A hinged lid keeps hands out of a small tank of buffer at up to 160 V, lets heat and gas out, and tells the supply that it is shut. Datum is the tank's left end, centreline and rim: the rim measures 117.5 x 128 mm, with terminal towers at y = ±43 to ±64 as far as x = 133.5, and a gel tray rises 4.5 mm above it. Two 2 mm hinge pins lie at y = 62.5, z = 5, each reaching 15.5 mm outward and 4.5 mm inward from a 6 mm lug whose inner face is 19.5 mm from x = 66.75. The supply has a notch 13.6 mm wide to x = 134, floor at z = 2.5, with a steel plate at x = 130; a 5 x 3 mm magnet must face it, and a switch lever under a 4.6 x 7.2 mm hole at x = 123.7 must be pressed down to z = -5.5. Pulling the supply off while the lid is shut, with up to 25 N, mustn't break it. 3,000 a year.

Users watch the run, so the lid is clear PC, which is also tough enough for a hinge. It is 8 mm high with a 2.5 mm top, and its ears cover the towers. Eight slots, 87.5 x 3.5 mm, vent the wells and narrow inward, far too small for a finger.

Each pin lies in a window open from above and, further out, in a seat open from below. A straight-pull mould can form both. The seats leave the lid free to float, so it lies flat on the rim. A baffle inside the hinge hangs 3 mm into the tank and screens the hinge's gaps from the buffer.

At the right a 12 mm wide tab holds the magnet 0.5 mm above the plate. A 3 x 4 mm peg goes down through the hole to the lever. It also bars the supply, so the tab backs it. I estimate that the lid yields near its hinge at about 37 N, a modest margin over 25 N.

The part in CadQuery (millimetres):

```python
"""Lid."""

import math
import cadquery as cq

DRAFT, CORE_DRAFT, COVE = 1, 0.6, 0.7  # COVE: radius of moulded inside corners
SIDES = (-1, 1)  # front and rear in y, left and right in x
BEHIND = (True, False, False)
WALL = 2.5
WIDTH, HALF, RIM = 117.5, 64, 46.5  # over the flange
EAR_X, EAR_Y = 133.5, 43  # the two terminal towers
EDGE = 1.2
TOWER_Y = (HALF + EAR_Y) / 2
MID = WIDTH / 2
LID_H = 8
SLOT_L, SLOT_W, SLOT_Y, SLOT_PITCH, SLOTS = 87.5, 3.5, 41.5, 8, 4
LIP_L, LIP_OUT, LIP_T = 55.5, 4.5, 2
CELL_X, CELL_Y, RIB = 13.5, 53, 1.4  # ribs round the corners
TAB_END, TAB_W, TAB_H = 133, 12, 5
MAGNET_X, MAGNET_D, MAGNET_H = 129.2, 5, 3
PEG_X, PEG, PEG_LEAD = 123.7, (3, 4), 0.5
HINGE_X, HINGE_Y, HINGE_H, KNUCKLE_R = EAR_X / 2, 62.5, 5, 2.5
LUG_IN, LUG_W, WINDOW_L, KNUCKLE_L, END_PLAY = 19.5, 6, 12, 17, 0.25  # outward from HINGE_X
KNUCKLE_IN = LUG_IN + LUG_W + END_PLAY
HINGE_D = 2
BAFFLE_DROP = 3  # a baffle inside the hinge hangs so far into the tank
FLOAT, LUG_ROOM, PIN_ROOM = 0.3, 4.5, HINGE_H + 1.4  # the lid floats on its pins, so that it always lies flat
CONTROL_TOP = 38.2
LEVER_Y = -23
LEVER_H = 6.8
LEVER_LEGS = (12, 14.5)
LEVER_HELD = 7.5
LEVER_KINK = 38
KINK = cq.Vector(
    0,
    LEVER_Y + LEVER_LEGS[0] * math.cos(math.radians(LEVER_HELD)),
    CONTROL_TOP + LEVER_H + LEVER_LEGS[0] * math.sin(math.radians(LEVER_HELD)),
)
PEG_Z = KINK.z + (KINK.y + PEG[1] / 2 - PEG_LEAD) * math.tan(math.radians(LEVER_KINK - LEVER_HELD)) + 0.07


def plan(inset=0, radius=EDGE):
    """An outline symmetric about y = 0, from its rear corners."""
    end, side, ear = EAR_X - inset, HALF - inset, EAR_Y + inset
    corners = [(inset, side), (end, side), (end, ear), (WIDTH - inset, ear)]
    points = [(x, -y) for x, y in corners] + corners[::-1]
    return cq.Sketch().polygon(points + points[:1]).vertices().fillet(radius)


def pin_seat(way, start, length):
    """U-shaped seats for both hinge pins, open upward (1) or downward (-1)."""
    r = HINGE_D / 2 + 0.1
    z = HINGE_H - way * (FLOAT - 0.1)
    seat = cq.Workplane("XY")
    for s in SIDES:
        seat = seat.union(
            cq.Workplane("YZ", origin=(HINGE_X + s * (start + length / 2), 0, 0))
            .moveTo(HINGE_Y - r, z)
            .threePointArc((HINGE_Y, z - way * r), (HINGE_Y + r, z))
            .lineTo(HINGE_Y + r + 0.2, z + way * LID_H)
            .lineTo(HINGE_Y - r - 0.2, z + way * LID_H)
            .close()
            .extrude(length / 2, both=True)
        )
    return seat


def hinge_rooms():
    """Each pin lies in a window from above and, beyond it, in a seat from below; the skirt clears lugs and flange."""
    pins = cq.Workplane("XY", origin=(HINGE_X, HINGE_Y - KNUCKLE_R - 0.5, 0)).box(
        2 * KNUCKLE_IN, LID_H, PIN_ROOM, centered=BEHIND
    )
    lugs = (
        cq.Workplane("XY", origin=(HINGE_X, HINGE_Y - LUG_ROOM, 0))
        .rarray(2 * LUG_IN + LUG_W, 1, 2, 1)
        .box(LUG_W + 2 * END_PLAY, LID_H, LID_H, centered=BEHIND)
    )
    flange = cq.Workplane("XY", origin=(HINGE_X, HINGE_Y - KNUCKLE_R + 1, 0)).box(
        EAR_X, LID_H, FLOAT, centered=BEHIND
    )
    return (
        pins.union(lugs)
        .union(flange)
        .union(pin_seat(1, KNUCKLE_IN, WINDOW_L))
        .union(pin_seat(-1, KNUCKLE_IN + WINDOW_L, KNUCKLE_L - WINDOW_L - 1))
    )


ceiling, tab_z, lip_r = LID_H - WALL, LID_H - TAB_H, LIP_L ** 2 / (8 * LIP_OUT) + LIP_OUT / 2

lid = (
    cq.Workplane("XY")
    .placeSketch(plan(radius=1.5))
    .extrude(LID_H, taper=DRAFT)
    .faces(">Z")
    .edges()
    .fillet(1)
)

# interlock tab
tab_l = TAB_END - WIDTH + WALL
tab = (
    cq.Workplane("XY", origin=(TAB_END - tab_l / 2, 0, tab_z))
    .placeSketch(cq.Sketch().rect(tab_l, TAB_W).vertices().fillet(1))
    .extrude(TAB_H, taper=DRAFT)
)
cavity = (
    cq.Workplane("XY")
    .placeSketch(plan(WALL))
    .extrude(ceiling, taper=DRAFT)
    .faces(">Z")
    .edges()
    .fillet(COVE)
)
pocket = cq.Workplane("XY", origin=(WIDTH, 0, tab_z)).box(
    PEG_X + PEG[0] / 2 - 0.3 - WIDTH, TAB_W - 4, ceiling - tab_z, centered=(False, True, False)
)
magnet = cq.Workplane("XY", origin=(MAGNET_X, 0, tab_z)).circle(MAGNET_D / 2 + 0.12).extrude(MAGNET_H)
lid = lid.union(tab).cut(cavity).cut(pocket).cut(magnet)

# peg for the lid switch
peg = (
    cq.Workplane("XY", origin=(PEG_X, 0, ceiling))  # backed by the tab, as it also bars undocking
    .rect(*PEG)
    .extrude(PEG_Z - RIM - ceiling, taper=DRAFT)
    .faces("<Z")
    .edges()
    .chamfer(PEG_LEAD)
)
lid = lid.union(peg)

# ribs round the four corners and across the ears
rib_plane = cq.Workplane("XY", origin=(MID, 0, ceiling))
out_x, out_y, in_x = MID - WALL / 2, HALF - WALL / 2, MID - CELL_X
ribs_x = (
    rib_plane.pushPoints(
        [
            (s * (in_x + out_x) / 2, t * y)
            for s in SIDES
            for t in SIDES
            for y in (CELL_Y + RIB / 2, out_y - RIB / 2)
        ]
    )
    .rect(out_x - in_x, RIB)
    .extrude(FLOAT - ceiling, taper=CORE_DRAFT)
)
ribs_y = (
    rib_plane.pushPoints(
        [
            (x, s * (CELL_Y + out_y) / 2)
            for s in SIDES
            for x in (RIB / 2 - out_x, -in_x - RIB / 2, in_x + RIB / 2)
        ]
    )
    .rect(RIB, out_y - CELL_Y)
    .extrude(FLOAT - ceiling, taper=CORE_DRAFT)
)
ribs_ear = (
    rib_plane.pushPoints([(out_x - RIB / 2, s * TOWER_Y) for s in SIDES])
    .rect(RIB, HALF - EAR_Y - WALL)
    .extrude(FLOAT - ceiling, taper=CORE_DRAFT)
)
lid = lid.union(ribs_x.union(ribs_y).union(ribs_ear))

# vents
vents = (
    cq.Workplane("XY", origin=(MID, 0, LID_H))
    .pushPoints([(0, s * SLOT_Y + (i - (SLOTS - 1) / 2) * SLOT_PITCH) for s in SIDES for i in range(SLOTS)])
    .slot2D(SLOT_L, SLOT_W)
    .extrude(-WALL, taper=5)
)
lid = (
    lid.cut(vents)
    .edges(cq.selectors.BoxSelector((CELL_X, -HALF + 4, LID_H - 0.1), (WIDTH - CELL_X, HALF - 4, LID_H + 0.1)))
    .fillet(0.6)
)

lip = (
    cq.Workplane("XY", origin=(HINGE_X, lip_r - HALF - LIP_OUT, 0))
    .circle(lip_r)
    .extrude(LIP_T)
    .faces(">Z")
    .edges()
    .fillet(LIP_T / 2)
    .intersect(cq.Workplane("XY", origin=(0, 0.2 - 2 * HALF, 0)).box(EAR_X, HALF, LID_H, centered=False))
)
lid = lid.union(lip)

# knuckles, in place of the skirt
lid = lid.cut(
    cq.Workplane("XY", origin=(HINGE_X, HINGE_Y - KNUCKLE_R, 0)).box(
        2 * (KNUCKLE_IN + KNUCKLE_L), LID_H, HINGE_H, centered=BEHIND
    )
)
for s in SIDES:
    knuckle = (
        cq.Workplane("YZ", origin=(HINGE_X + s * (KNUCKLE_IN + KNUCKLE_L / 2), 0, 0))
        .moveTo(HINGE_Y - KNUCKLE_R, HINGE_H)
        .threePointArc((HINGE_Y, HINGE_H - KNUCKLE_R), (HINGE_Y + KNUCKLE_R, HINGE_H))
        .lineTo(HINGE_Y + KNUCKLE_R - (LID_H - HINGE_H) * math.tan(math.radians(DRAFT)), LID_H)
        .lineTo(HINGE_Y - KNUCKLE_R, LID_H)
        .close()
        .extrude(KNUCKLE_L / 2, both=True)
    )
    lid = lid.union(knuckle)
lid = lid.cut(hinge_rooms())

# baffle; it shuts the gaps of the hinge off from the buffer
baffle = (
    cq.Workplane("XY", origin=(HINGE_X, HINGE_Y - LUG_ROOM - 0.1 - RIB / 2, ceiling))
    .rect(2 * (KNUCKLE_IN + KNUCKLE_L), RIB)
    .extrude(-ceiling - BAFFLE_DROP, taper=CORE_DRAFT)
)

result = lid.union(baffle)
```
